Design the rotating top of a small robot arm's base. It joins the arm's shoulder bracket to a ring bearing and to the drive beneath. Measure from the turning axis, with 0° forward.

The bearing's inner ring lies underneath, with an 89 mm bore and six M3 threads on radius 50.5 from 0°. A drive pack 70 mm across has six M3 threads on radius 30 from 30°. The bracket stands on top and takes four M2.5 screws from below, on radius 11 from 45°. They pass through the drive pack's 2 mm top plate, and the pack has room for their heads beneath it. A fixed ring with a 115 mm bore surrounds the part.

A motor lead with an 8.6 × 3.6 mm plug must come up behind the bracket, between the drive pack and the bearing screws. The base turns ±150°. The arm's tilting moment reaches 2.1 N m. We build 500 a year for indoor use.

The disc has to carry a tilting moment from a small bracket out to a wide bearing, and let a lead through on the way. Flat sheet does this: 4 mm black ABS, laser-cut.

At 109 mm diameter it covers the bearing screws and runs 3 mm clear of the fixed ring all round. Six 3.4 mm holes on radius 50.5 and six on radius 30 take the M3 screws; four 2.9 mm holes take the bracket's. There is a 10 mm bore in the centre.

The lead gets a curved slot 6 mm wide on radius 41.5, centred at the rear. Its inner edge at 38.5 mm clears the drive pack by 3.5 mm, and 4.3 mm of material remains to the bearing screw holes. Its outer edge at 44.5 mm is flush with the bearing's bore, so the ring doesn't cover the slot. The slot spans 88°, so the plug goes through lengthwise and the lead can shift sideways as the base turns.

CAD program (CadQuery, mm):

```python
"""Turntable disc."""

import math
import cadquery as cq

PLATE = 4
CLEAR = {2: 2.4, 2.5: 2.9, 3: 3.4}  # clearance holes, ISO 273 medium
LARGE_CIRCLE = 22  # Dynamixel MX-64
RING_INNER_R = 50.5
DISC_D = 109
COUPLING_R = 30
CABLE_SLOT_R, CABLE_SLOT_W, CABLE_SLOT_ANGLE = 41.5, 6, 88
WEB_BORE = 10


def polar(radius, angle):
    return radius * math.cos(math.radians(angle)), radius * math.sin(math.radians(angle))


def circle_of(radius, count, start=0):
    return [polar(radius, start + k * 360 / count) for k in range(count)]


INNER_RING_HOLES = circle_of(RING_INNER_R, 6)
COUPLING_HOLES = circle_of(COUPLING_R, 6, 30)
BRACKET_HOLES = circle_of(LARGE_CIRCLE / 2, 4, 45)

slot_inner = CABLE_SLOT_R - CABLE_SLOT_W / 2
slot_outer = CABLE_SLOT_R + CABLE_SLOT_W / 2
slot_start = 180 - CABLE_SLOT_ANGLE / 2
slot_end = 180 + CABLE_SLOT_ANGLE / 2

cable_slot = (
    cq.Workplane("XY")
    .moveTo(*polar(slot_inner, slot_start))
    .threePointArc(polar(slot_inner, 180), polar(slot_inner, slot_end))
    .lineTo(*polar(slot_outer, slot_end))
    .threePointArc(polar(slot_outer, 180), polar(slot_outer, slot_start))
    .close()
    .extrude(PLATE)
)

disc = (
    cq.Workplane("XY")
    .circle(DISC_D / 2)
    .extrude(PLATE)
    .cut(cable_slot)
    .faces(">Z")
    .workplane(origin=(0, 0, PLATE))
    .hole(WEB_BORE)
    .pushPoints(INNER_RING_HOLES + COUPLING_HOLES)
    .hole(CLEAR[3])
    .pushPoints(BRACKET_HOLES)
    .hole(CLEAR[2.5])
)

result = disc
```
